A ball screw pushes a robot's carriage to and fro. This part holds the bearing at the screw's driven end.

Datum: the screw axis.
- Bearing: an angular contact pair, 30 x 62 x 32 mm. The 40 mm screw passes on through the front.
- A round cap, 88 mm across, closes the rear on four M6 screws on a 76 mm circle. Its spigot, 2.2 mm long, clamps the outer rings.
- The part stands on a ground shim, 36 mm long in the screw's direction and 50 mm below the axis, on a 60 mm deep cross beam that can be drilled through.
- The carriage passes over it, 46 mm above the axis.
- Thrust: 20 kN either way.
- At assembly it must shift sideways until the nut has lined up the screw.
- 50 a year.

Thrust acts 50 mm above the foot, so 20 kN tips the housing with 1 kN m. I put four M12 threads in one row over the middle of the shim, 18 mm from either edge. Each then has to hold about 14 kN, well within a high-tensile M12. The screws come up through clearance holes in the beam, which gives the sideways float; friction holds the housing once they are tight.

The block is 130 x 94 x 41 mm, milled from bright C45 bar. Its top stands 44 mm above the axis, 2 below the carriage. The 62 mm seat is 34 mm deep, so the cap's spigot reaches the rings before its flange seats. In front, a 7 mm lip with a 54 mm hole takes the forward thrust.

Foot and seat are machined against the same fixed jaw, which keeps the axis parallel to the foot.

The part in build123d (millimetres):

```python
"""Thrust housing."""

from functools import cache
from math import cos, radians, sin
from build123d import *

UP = (0, 0, 1)
DOWN = (0, 0, -1)
NY = (0, -1, 0)
HANGS = (Align.CENTER, Align.CENTER, Align.MAX)
PITCH = {3: 0.5, 4: 0.7, 5: 0.8, 6: 1, 8: 1.25, 10: 1.5, 12: 1.75, 16: 2}
TAP_DRILL = {3: 2.5, 4: 3.3, 5: 4.2, 6: 5, 8: 6.8, 10: 8.5, 12: 10.2, 16: 14}
LEAD_IN = 0.5


def polar(r, angle, origin=(0, 0)):
    return origin[0] + r * cos(radians(angle)), origin[1] + r * sin(radians(angle))


def circle_of(pcd, count, first=0, origin=(0, 0)):
    return [polar(pcd / 2, first + 360 * k / count, origin) for k in range(count)]


def at_z(points, z):
    return [(x, y, z) for x, y in points]


SCREW_HEIGHT = 50
HOUSING_W, HOUSING_L, HOUSING_LIP, HOUSING_ROW, HOUSING_SCREWS, HOUSING_TOP = 130, 41, 7, 18, (-52, -32, 32, 52), 44
THRUST_BEARING = (30, 62, 32)
HOUSING_BORE = 54
HOUSING_CAP_SCREWS = circle_of(76, 4, 45)


def facing(way, points):
    return [Plane(p, z_dir=way).location for p in points]


def drilled(way, points, d, depth):
    with Locations(*facing(way, points)):
        Cylinder(d / 2, depth, align=HANGS, mode=Mode.SUBTRACT)


def tapped(way, points, m, depth):
    """A blind thread, drilled three pitches deeper."""
    drilled(way, points, m, depth)
    drilled(way, points, TAP_DRILL[m], depth + 3 * PITCH[m])


def bored(way, points, d, depth):
    """A fitting bore with its lead-in."""
    drilled(way, points, d, depth)
    with Locations(*facing(way, points)):
        Cone(d / 2, d / 2 + LEAD_IN, LEAD_IN, align=HANGS, mode=Mode.SUBTRACT)


def block(x, y, z, mode=Mode.ADD):
    with Locations((sum(x) / 2, sum(y) / 2, sum(z) / 2)):
        Box(x[1] - x[0], y[1] - y[0], z[1] - z[0], mode=mode)


@cache
def make_thrust_housing():
    """The screw's axis is Z, the front face is at z = 0, and the carriage passes on the +Y side.
    The housing floats on its screws until the nut has lined it up, and a gauge run along the carriage's guide rail finds the screw parallel."""
    with BuildPart() as housing:
        block((-HOUSING_W / 2, HOUSING_W / 2), (-SCREW_HEIGHT, HOUSING_TOP), (-HOUSING_L, 0))
        drilled(UP, [(0, 0, 0)], HOUSING_BORE, HOUSING_L)
        bored(DOWN, [(0, 0, -HOUSING_L)], THRUST_BEARING[1], HOUSING_L - HOUSING_LIP)
        tapped(DOWN, at_z(HOUSING_CAP_SCREWS, -HOUSING_L), 6, 11)
        tapped(NY, [(x, -SCREW_HEIGHT, -HOUSING_ROW) for x in HOUSING_SCREWS], 12, 21)
    return housing.part


result = make_thrust_housing()
```
